- 100,000 a year, two for each household floor robot of up to 3.5 kg.
- The tyre grips hard floor and short carpet and pulls the robot over 15 mm door sills without marking the floor.
- It sits on an ABS hub, 18 mm wide. The hub's seat is 55.0 mm across at the flanged end and 54.6 at the other; the flange is 57.8 across.
- The axle runs 35 mm above the floor.
- Room, measured from the flange's inner face: 0 to 19 mm along the axle, and a radius of 36.5 mm.
- Load 17 N; torque 0.15 N·m steady, 0.5 N·m at a sill.
- Dust, hair and 5 to 40 °C.

The tyre must grip an edge and never creep on its hub. It is TPE, injection moulded straight over the ABS hub, so it needs no glue and no fitting. At the 0.5 N·m peak the bond carries 18 N over about 3,100 mm², which is very little.

The tread has two rows of 20 blocks, 2.6 mm high, that bite on a sill's edge. The rows are staggered by half a pitch. Each block spans 52 % of the pitch at its tip, so one row always has a block under the axle and the wheel does not drop into the gaps. Under the blocks 4.9 mm of TPE remains as a cushion.

The mould parts at mid-width, between the rows, and each row narrows slightly toward its own side, so both halves draw without slides. The outside is 70 mm across and 18 mm wide, which leaves 1.5 mm round the tread and 1 mm beside it.

The model, in CadQuery:

```python
"""Tyre."""

import math
import cadquery as cq


def polar(radius, angle, centre=(0, 0)):
    return centre[0] + radius * math.cos(math.radians(angle)), centre[1] + radius * math.sin(math.radians(angle))


DRAFT = 0.6
WHEEL_R = 35.0
WHEEL_W = 18.0
HUB_R = 27.5
LUGS = 20


def taper(height, angle=DRAFT):
    return abs(height) * math.tan(math.radians(angle))


bore, root, half, pitch = HUB_R, WHEEL_R - 2.6, WHEEL_W / 2, 360 / LUGS
tyre = (
    cq.Workplane("XZ")
    .polyline([(bore, 0), (root - 0.1, 0), (root, half), (root - 0.1, WHEEL_W), (bore - taper(WHEEL_W), WHEEL_W)])
    .close()
    .revolve(360, (0, 0, 0), (0, 1, 0))
)
for row, end in enumerate((0, WHEEL_W)):
    lug = (
        cq.Workplane("XY", origin=(0, 0, half))
        .polyline([polar(root - 1, -0.32 * pitch), polar(WHEEL_R, -0.26 * pitch), (WHEEL_R, 0), polar(WHEEL_R, 0.26 * pitch), polar(root - 1, 0.32 * pitch)])
        .close()
        .extrude(end - half, taper=DRAFT)
    )
    lugs = [lug.val().rotate(cq.Vector(0, 0, 0), cq.Vector(0, 0, 1), (k + row / 2) * pitch) for k in range(LUGS)]
    tyre = tyre.union(cq.Workplane("XY").newObject(lugs))

result = tyre
```
